This underside of a flying toy stands on the floor, covers four motors and houses the battery. Datum: centre of the craft at floor level, nose toward -y, arms at 45°.

Upper shell: rim at z 27. Its 3.2 mm screw bosses end at z 26.2, 33 and 52 along each arm, for 1.4 mm screws with 2.7 mm heads. Motor sockets, 9.2 across, reach down to z 18.4 at 62.3 along; the 7 mm cans end at z 8.4 and must not drop. Outboard of each socket, at 68.6 along, a 4.4 mm bearing tube ends at z 21.6, and the rotor shaft's 2.6 mm head turns under it, down to z 20.3.

Cell: 20 x 31.5 x 8, top at z 22.5, with a plug pair 8.4 x 4 x 17 beside it. The pair's socket hangs on a pigtail of three wires from the flight board above, and comes down through the bay's roof. Door: 32.5 x 38.5, outer face at z 12, on a 1.5 mm pin at y -19.6, z 11, opening 130°. Its 6 mm barb catches the rear wall at z 13.9; its 1.4 mm screw is at (-13.2, 16.2).

Charging socket: underside at z 29.8, needs support at y 20.5. Lamps: 3 mm, 42 along, seen from below. Guard pins: 3 mm, 77.3 along.

A landing puts 20 N on one foot. Yearly need: 100,000.

Legs, belly and arm undersides come as one ABS moulding, which saves fastening four legs. Most of it draws straight up and down. Only the two hinge holes and the latch window need slides.

Each leg is a hollow cup with 1 mm walls and a 1.2 mm sole. It tapers to a rounded foot about 9 mm across and swells at the knee, so that it clears the motor socket. Two ledges stand 0.4 mm under the can: they catch a loose motor but don't push on a seated one.

The bay is 33 x 39 mm at its mouth, 0.25 mm clear of the door all round. Ribs place the cell, and a fin with two notched ribs keeps plug and socket from parting. The hinge lugs have 1.7 mm holes, in which the 1.5 mm pin turns freely, and a slanted face that stops the door at 130°.

Screw heads sit in 3.1 mm counterbores. A rib rises past the rim to 0.1 mm under the charging socket and bears its mouth.

The model, in CadQuery:

```python
"""Lower shell."""

import math
import cadquery as cq

SPACING = 97  # between neighbouring rotors
ROTOR_AT = SPACING / math.sqrt(2)
ARM_ANGLES = (-45, -135, 135, 45)  # front left, front right, rear right, rear left
SEAM = 27  # where the shells meet
WALL = 1
FLOOR = 1.2  # of the feet
DRAFT = 1
FINE_DRAFT = 0.6  # ribs, bosses and bores
SEAM_DRAFT = 3
RIB = 0.9  # at its tip
SKIN = [
    (0, 16, 16, 39.5, 18, 0.35, 0.5),
    (8, 19.7, 12.6, 38.4, 18, 0.4, 0.5),
    (17, 25, 10, 36.3, 18, 0.5, 0.55),
    (28, 32.5, 8, 34.5, 19, 0.6, 0.6),
    (40, 42, 6.1, 33, 20.5, 0.63, 0.63),
    (50, 50.5, 5.1, 32, 21.5, 0.66, 0.66),
    (56.5, 56.5, 5.5, 31.8, 22, 0.68, 0.68),
    (62, 62, 7.2, 31.8, 22, 0.7, 0.7),
    (67.5, 68.5, 8.3, 31.9, 22, 0.72, 0.72),
    (72.5, 75, 7.3, 32, 22.3, 0.72, 0.72),
    (76, 79.9, 4.3, 32, 22.6, 0.72, 0.72),
    (77.3, 81.7, 0, 32, 22.7, 0.72, 0.72),
]
MODULE = 0.3
PINION_TEETH, GEAR_TEETH = 10, 32
MOTOR_AT = ROTOR_AT - MODULE * (PINION_TEETH + GEAR_TEETH) / 2
MOTOR_L = 20
MOTOR_Z = 28.4  # the motor's front face
LEDGE_PLAY = 0.4
GUARD_AT, GUARD_D = 77.3, 3.2
LEG_TOP, LEG_KNEE, LEG_FOOT = (26, 61.7, 7.3, 6.3), (18, 61.9, 6.7, 6.05), (0, 62.3, 4.5, 4.3)  # the knee clears the motor's socket by 0.4
FIN_TOP, FIN_FOOT = (26, 69.4, 4), (2.5, 68.3, 1.9)  # height, centre along, radius
FOOT_R = 2.2
SLOT_W, SLOT_LOW, SLOT_HIGH, SLOT_ANGLE, SLOT_SHUT = 2.4, 7, 20.5, 112, 5.2
LEDGE_ANGLE, LEDGE_R = 50, 2.6
PILOT_D, CLEAR_D, COUNTERBORE_D = 1.1, 1.6, 3.1
BOSS_D, BOSS_PLAY, BOSS_IN = 3.2, 0.3, 0.8
SCREWS_AT = (33, 52)
BOSS_Z = SEAM - BOSS_IN
SCREW_Z = BOSS_Z - WALL
LAMP_AT = 42
LAMP_D = 3
LAMP_FLANGE = 1
CRADLE_W, CRADLE_PLAY = 5, 0.1
CRADLE_REAR, CRADLE_FRONT = LAMP_AT - WALL / 2 - CRADLE_PLAY, LAMP_AT + LAMP_FLANGE + WALL / 2 + CRADLE_PLAY
WINDOW_AT, WINDOW_L, WINDOW_W = 46.8, 3.6, 2.6
BOARD_T = 0.8
BOARD_Z = 29
BOARD_TOP = BOARD_Z + BOARD_T
SADDLE_W, SADDLE_Y, PORT_PLAY = 10.8, 20.5, 0.1  # the saddle bears the charging socket under its mouth
BELLY_W, BELLY_L, BELLY_R, BELLY_Z = 35, 41, 3, 12
ROOF_Z = 22.5
DOOR_T = 1.5
DOOR_TOP = BELLY_Z + DOOR_T
HINGE_Y = -19.6
HINGE_Z = 11
HINGE_L = 20
HINGE_BORE = 1.7
NOTCH_W = 14.4
NOTCH_TOP = 16
LUG_R, LUG_FRONT, LUG_TIP_W, STOP_L = 2, -21.9, 1.6, 3.2  # the stop face ends so far from the hinge
DOOR_SCREW_AT, DOOR_PILOT_L = (-13.2, 16.2), 8.5  # a toy's cell is reached only with a tool
DOOR_OPEN = 130
BARB_W = 6
BARB_Z = 13.9
BARB_H = 2
BARB_PLAY = 0.45
CELL_W, CELL_L, CELL_T, CELL_Y = 20, 31.5, 8, -1.3  # its protection board lies at the front end
CELL_PLAY, CELL_END_PLAY = 0.5, 0.2
SIDE_RIBS_Y, SIDE_RIBS_Z = 12, 18.4
CELL_Z = ROOF_Z - CELL_T
CELL_PORT_AT = (13.9, 13.4, 18)  # the socket's rear face
CELL_PORT_W = 8.4
CELL_PORT_T = 4
CELL_PORT_L = 9
CELL_PLUG_L = 8
CELL_PLUG_Y = CELL_PORT_AT[1] - CELL_PORT_L - CELL_PLUG_L
POCKET_Z, POCKET_FRONT, POCKET_PLAY, PIGTAIL_SLOT = 16, -9, 0.3, 2.7
BLOCK = 170  # a square that holds a whole shell


def lean(height, angle=DRAFT):
    return abs(height) * math.tan(math.radians(angle))


def turned(*profile):
    """A solid of revolution about z from (radius, height) corners."""
    return cq.Workplane("XZ").polyline(profile).close().revolve(360, (0, 0, 0), (0, 1, 0))


def peg(d, tip, root, draft=FINE_DRAFT):
    """A drafted round of diameter d at height tip, thicker toward height root."""
    return turned((0, tip), (d / 2, tip), (d / 2 + lean(root - tip, draft), root), (0, root))


def bore(d, mouth, end, lead_in=0.2):
    """A parallel hole from height mouth to height end, with a lead-in."""
    inward = math.copysign(lead_in, end - mouth)
    return turned((0, mouth), (d / 2 + lead_in, mouth), (d / 2, mouth + inward), (d / 2, end), (0, end))


def pilot(mouth, length):
    """The drafted hole in which a screw forms its thread, with a lead-in."""
    return turned((0, mouth), (PILOT_D / 2 + 0.2, mouth), (PILOT_D / 2, mouth + 0.2), (PILOT_D / 2 - lean(length, FINE_DRAFT), mouth + length), (0, mouth + length))


def tapered(sketch, root, tip, draft=FINE_DRAFT):
    """The sketch at height root, drawn with draft to height tip."""
    return cq.Workplane("XY", origin=(0, 0, root)).placeSketch(sketch).extrude(tip - root, taper=draft)


def rib(x, y, length, width, root, tip, draft=FINE_DRAFT):
    """A drafted block that measures length by width at its tip."""
    more = 2 * lean(root - tip, draft)
    return cq.Workplane("XY", origin=(x, y, root)).rect(length + more, width + more).extrude(tip - root, taper=draft)


def rounded(x, y, length, width, radius):
    return cq.Sketch().push([(x, y)]).rect(length, width).reset().vertices().fillet(radius).reset()


def arms(part):
    """The part on each of the four arms."""
    solids = [solid.rotate(cq.Vector(0, 0, 0), cq.Vector(0, 0, 1), angle) for angle in ARM_ANGLES for solid in part.solids().vals()]
    return cq.Workplane(obj=cq.Compound.makeCompound(solids))


def skin(side, wall=0):
    """The X-shaped body above (side 1) or below (side -1) the seam; with wall, the room inside it."""
    second, last = SKIN[1], SKIN[-2]
    rows = [(second[0], second[2], second[1], *second[3:]), *SKIN, (last[0], last[1], -last[2], *last[3:])]
    fine = []
    for four in zip(rows, rows[1:], rows[2:], rows[3:]):
        fine += [four[1], [(9 * (b + c) - a - d) / 16 for a, b, c, d in zip(*four)]]
    fine.append(SKIN[-1])
    up, crown = cq.Vector(0, 0, side), 3 if side > 0 else 4
    sections = []
    for k, row in enumerate(fine):
        before, after = fine[max(k - 1, 0)], fine[min(k + 1, len(fine) - 1)]
        at_end = k in (0, len(fine) - 1)
        out = (cq.Vector(row[1], row[2], 0) if at_end else cq.Vector(before[2] - after[2], after[1] - before[1], 0)).normalized()
        fall = (after[crown] - before[crown]) / (after[0] - before[0])
        ridge, rim, full = cq.Vector(row[0], 0, row[crown]), cq.Vector(row[1], row[2], SEAM), row[crown + 2]
        span, height = cq.Vector(row[1] - row[0], row[2], 0), abs(row[crown] - SEAM)
        slope = math.atan2(height, span.dot(out))
        shoulder = span * full - out * (wall * math.tan(slope / 2))
        rise = height * full - wall * math.tan(math.pi / 4 - slope / 2)
        ridge, rim = ridge - up * wall, rim - out * wall
        curve = cq.Edge.makeBezier([ridge, ridge + shoulder + cq.Vector(0, 0, fall * shoulder.x), rim + up * rise - out * lean(rise, SEAM_DRAFT), rim])
        sections.append(cq.Wire.assembleEdges([curve]))
    flank = next(face for face in cq.Solid.makeLoft(sections).Faces() if face.geomType() != "PLANE")
    faces = [face.rotate(cq.Vector(0, 0, 0), cq.Vector(0, 0, 1), angle) for face in (flank, flank.mirror("XZ")) for angle in ARM_ANGLES]
    rim = [min(face.Edges(), key=lambda edge: abs(edge.Center().z - SEAM)) for face in faces]
    lid = cq.Face.makeFromWires(cq.Wire.assembleEdges(rim))
    return cq.Workplane(obj=cq.Solid.makeSolid(cq.Shell.makeShell([*faces, lid])).fix())


def cradle():
    """Two ribs of a lower arm that close the lamp's seat."""
    lamp = cq.Workplane("YZ", origin=(CRADLE_REAR, 0, SEAM)).circle(LAMP_D / 2 + CRADLE_PLAY).extrude(RIB, both=True)
    return (
        rib(CRADLE_REAR, 0, RIB, CRADLE_W, SEAM - 8, SEAM)
        .cut(lamp)
        .union(rib(CRADLE_FRONT, 0, RIB, CRADLE_W, SEAM - 8, SEAM - LAMP_D / 2 - CRADLE_PLAY))
    )


def tip_boss(side):
    """The filled end of the pod, round the guard's hole."""
    return tapered(rounded(GUARD_AT + 3, 0, 11.2, 5.4, 2.6), SEAM + side * 6, SEAM)


def leg(wall=0):
    """A leg with its outboard fin; with wall, the room in it."""
    ovals = [
        cq.Wire.makeEllipse(length - wall, width - wall, cq.Vector(x, 0, z or FLOOR * bool(wall)), cq.Vector(0, 0, 1), cq.Vector(1, 0, 0))
        for z, x, length, width in (LEG_FOOT, LEG_KNEE, LEG_TOP)
    ]
    cup = cq.Workplane(obj=cq.Solid.makeLoft(ovals)).edges("<Z").fillet(FOOT_R - wall)
    slots = [
        cq.Workplane("XY", origin=((MOTOR_AT + x) / 2, 0, z)).slot2D(x - MOTOR_AT + 2 * (radius - wall), 2 * (radius - wall)).val()
        for z, x, radius in ((FIN_FOOT[0] + wall, *FIN_FOOT[1:]), (FIN_TOP[0] - 0.2, *FIN_TOP[1:]))
    ]
    return cup.union(cq.Workplane(obj=cq.Solid.makeLoft(slots, True)))


def leg_slots(outer):
    """The slots in a leg's sides: their outer part is drawn downward, their inner part upward."""
    way, end = (-1, SLOT_HIGH) if outer else (1, SLOT_LOW)
    radius, run = SLOT_W / 2, 19
    centre = end + way * radius
    wide = radius + lean(run, FINE_DRAFT)
    out_x, out_y = math.cos(math.radians(SLOT_ANGLE)), math.sin(math.radians(SLOT_ANGLE))
    side = cq.Plane(origin=(MOTOR_AT + out_x * SLOT_SHUT, out_y * SLOT_SHUT, 0), xDir=(-out_y, out_x, 0), normal=(out_x, out_y, 0))
    return (
        cq.Workplane(side)
        .moveTo(-radius, centre)
        .threePointArc((0, end), (radius, centre))
        .lineTo(wide, centre + way * run)
        .lineTo(-wide, centre + way * run)
        .close()
        .extrude(-way * 2)
        .mirror("XZ", union=True)
    )


def belly(top):
    more = 2 * lean(top - BELLY_Z)
    return tapered(rounded(0, 0, BELLY_W + more, BELLY_L + more, BELLY_R + more / 2), top, BELLY_Z, DRAFT)


def hinge_lug():
    """One of the door's two lugs; the open door lands flat on its stop face."""
    def on_door(along):
        cos, sin = math.cos(math.radians(-DOOR_OPEN)), math.sin(math.radians(-DOOR_OPEN))
        up = BELLY_Z - HINGE_Z
        return HINGE_Y + along * cos - up * sin, HINGE_Z + along * sin + up * cos

    heel, tip = on_door(math.sqrt(LUG_R ** 2 - (BELLY_Z - HINGE_Z) ** 2)), on_door(STOP_L)
    rear = (HINGE_Y + LUG_R, HINGE_Z)
    lug = (
        cq.Workplane("YZ")
        .moveTo(*rear)
        .threePointArc((HINGE_Y + LUG_R * math.sqrt(0.5), HINGE_Z - LUG_R * math.sqrt(0.5)), heel)
        .lineTo(*tip)
        .lineTo(LUG_FRONT + 0.4, tip[1])
        .lineTo(LUG_FRONT, tip[1] + 1)
        .lineTo(LUG_FRONT - 0.2, SEAM - 1)
        .lineTo(rear[0] + 0.2, SEAM - 1)
        .close()
        .extrude(HINGE_L)
        .intersect(rib((NOTCH_W + HINGE_L) / 4, HINGE_Y, (HINGE_L - NOTCH_W) / 2, 10, SEAM, tip[1] - 0.5))
    )
    slant = (  # it narrows to its tip
        cq.Workplane("XZ")
        .polyline([(NOTCH_W / 2 + LUG_TIP_W, tip[1] - 0.1), (HINGE_L / 2 + 0.3, tip[1] - 0.1), (HINGE_L / 2 + 0.3, HINGE_Z - 0.6)])
        .close()
        .extrude(BELLY_L)
    )
    return lug.cut(slant)


def plug_pocket():
    """A fin beside the cell and two notched ribs, between which plug and socket can't part."""
    x, rear, _ = CELL_PORT_AT
    fin, ends = CELL_W / 2 + CELL_PLAY, (CELL_PLUG_Y - POCKET_PLAY - RIB / 2, rear + POCKET_PLAY + RIB / 2)
    pocket = rib(fin + RIB / 2, (POCKET_FRONT + ends[1]) / 2, RIB, ends[1] - POCKET_FRONT, ROOF_Z, POCKET_Z)
    for y in ends:
        pocket = pocket.union(rib(fin + 4, y, 8, RIB, ROOF_Z, POCKET_Z))
        pocket = pocket.cut(rib(x, y, PIGTAIL_SLOT + 0.05, 2 * RIB, POCKET_Z, ROOF_Z))
    return pocket


def lower_openings():
    """Cell bay, counterbores, lamp windows and holes, all open from below."""
    inside_w, inside_l = BELLY_W - 2 * WALL, BELLY_L - 2 * WALL
    bay = tapered(rounded(0, 0, inside_w, inside_l, BELLY_R - WALL), BELLY_Z, ROOF_Z)
    bay = bay.union(rib(0, -BELLY_L / 2, NOTCH_W, 4, BELLY_Z, NOTCH_TOP))
    for end, tip in ((1, DOOR_TOP), (-1, CELL_Z)):  # ribs round the cell; the door shuts against the rear ones
        bay = bay.cut(rib(-(CELL_W / 2 + CELL_PLAY + 4), end * SIDE_RIBS_Y, 8, RIB, ROOF_Z, SIDE_RIBS_Z))
        for side in (1, -1):
            bay = bay.cut(rib(side * (NOTCH_W + HINGE_L) / 4, CELL_Y + end * (CELL_L / 2 + CELL_END_PLAY + 2.5), RIB, 5, ROOF_Z, tip))
    bay = bay.cut(plug_pocket())
    way_l = CELL_PORT_W + 1  # the pigtail's socket comes through the roof here, and its loop lies in the slot behind
    bay = bay.union(rib(CELL_PORT_AT[0], CELL_PLUG_Y + 0.5 + way_l / 2, CELL_PORT_T + 0.5, way_l, ROOF_Z, ROOF_Z + WALL))
    bay = bay.union(rib(CELL_PORT_AT[0], inside_l / 4 - 0.2, PIGTAIL_SLOT, inside_l / 2 - 0.4, ROOF_Z, ROOF_Z + WALL))
    door_screw = (*DOOR_SCREW_AT, 0)
    bay = (
        bay.cut(peg(BOSS_D, DOOR_TOP, ROOF_Z).translate(door_screw))
        .cut(rib(-2.5, 0, 3, RIB, ROOF_Z, CELL_Z).translate(door_screw))
        .union(pilot(DOOR_TOP, DOOR_PILOT_L).translate(door_screw))
        .cut(hinge_lug().mirror("YZ", union=True))
    )
    arm = leg_slots(outer=True)
    for x in SCREWS_AT:
        arm = arm.union(peg(COUNTERBORE_D, SCREW_Z, BELLY_Z + 5).translate((x, 0, 0)))
        arm = arm.union(peg(CLEAR_D, BOSS_Z, SCREW_Z).translate((x, 0, 0)))
    arm = arm.union(tapered(rounded(WINDOW_AT, 0, WINDOW_L, WINDOW_W, 1.2), SEAM - 8, SEAM - 3.5))
    arm = arm.union(peg(GUARD_D, SEAM, SEAM - 7).translate((GUARD_AT, 0, 0)))
    return bay.union(arms(arm))


def hinge_hole(side):
    """The running hole in a lug, with a lead-in."""
    hole = bore(HINGE_BORE, HINGE_L / 2 + 0.05, NOTCH_W / 2 - 0.5, 0.14)
    return hole.rotate((0, 0, 0), (0, 1, 0), side * 90).translate((0, HINGE_Y, HINGE_Z))


def latch_window():
    """In the belly's rear wall."""
    height = BARB_H + BARB_PLAY + 0.2
    window = rib(0, 0, BARB_W + 0.6, height, BLOCK / 2, BELLY_L / 2 - WALL - 0.3)
    return window.rotate((0, 0, 0), (1, 0, 0), -90).translate((0, 0, BARB_Z - BARB_PLAY + height / 2))


def lower_outside():
    return (
        skin(-1)
        .union(belly(SEAM - 1))
        .union(hinge_lug().mirror("YZ", union=True))
        .union(arms(leg()))
        .cut(lower_openings())
    )


def lower_room():
    """All that is hollow above the lower shell: it leaves the bay's roof, bosses and ribs standing."""
    cup = leg(WALL).union(leg_slots(outer=False))
    for angle in (LEDGE_ANGLE, -LEDGE_ANGLE):  # ledges under the motor
        ledge = rib(LEDGE_R + 1.25, 0, 2.5, RIB, 0, MOTOR_Z - MOTOR_L - LEDGE_PLAY)
        cup = cup.cut(ledge.rotate((0, 0, 0), (0, 0, 1), angle).translate((MOTOR_AT, 0, 0)))
    arm = tip_boss(-1).union(cradle())
    for x in SCREWS_AT:
        boss = peg(BOSS_D + BOSS_PLAY + 1.8, SEAM, BELLY_Z + 5).cut(bore(BOSS_D + BOSS_PLAY, SEAM, BOSS_Z))
        arm = arm.union(boss.translate((x, 0, 0)))
    return (
        skin(-1, WALL)
        .cut(belly(ROOF_Z + WALL))
        .union(arms(cup))
        .cut(arms(arm))
        .union(cq.Workplane("XY", origin=(0, 0, SEAM)).box(BLOCK, BLOCK, 20, centered=(True, True, False)))
        .cut(rib(0, SADDLE_Y, SADDLE_W, RIB, ROOF_Z, BOARD_TOP - PORT_PLAY))
    )


# stock for the saddle, which passes the seam
stock = cq.Workplane("XY", origin=(0, SADDLE_Y, SEAM)).box(SADDLE_W + 1, RIB + 0.5, BOARD_TOP - SEAM, centered=(True, True, False))

result = (
    lower_outside()
    .union(stock)
    .cut(lower_room())
    .cut(hinge_hole(1))
    .cut(hinge_hole(-1))
    .cut(latch_window())
)
```
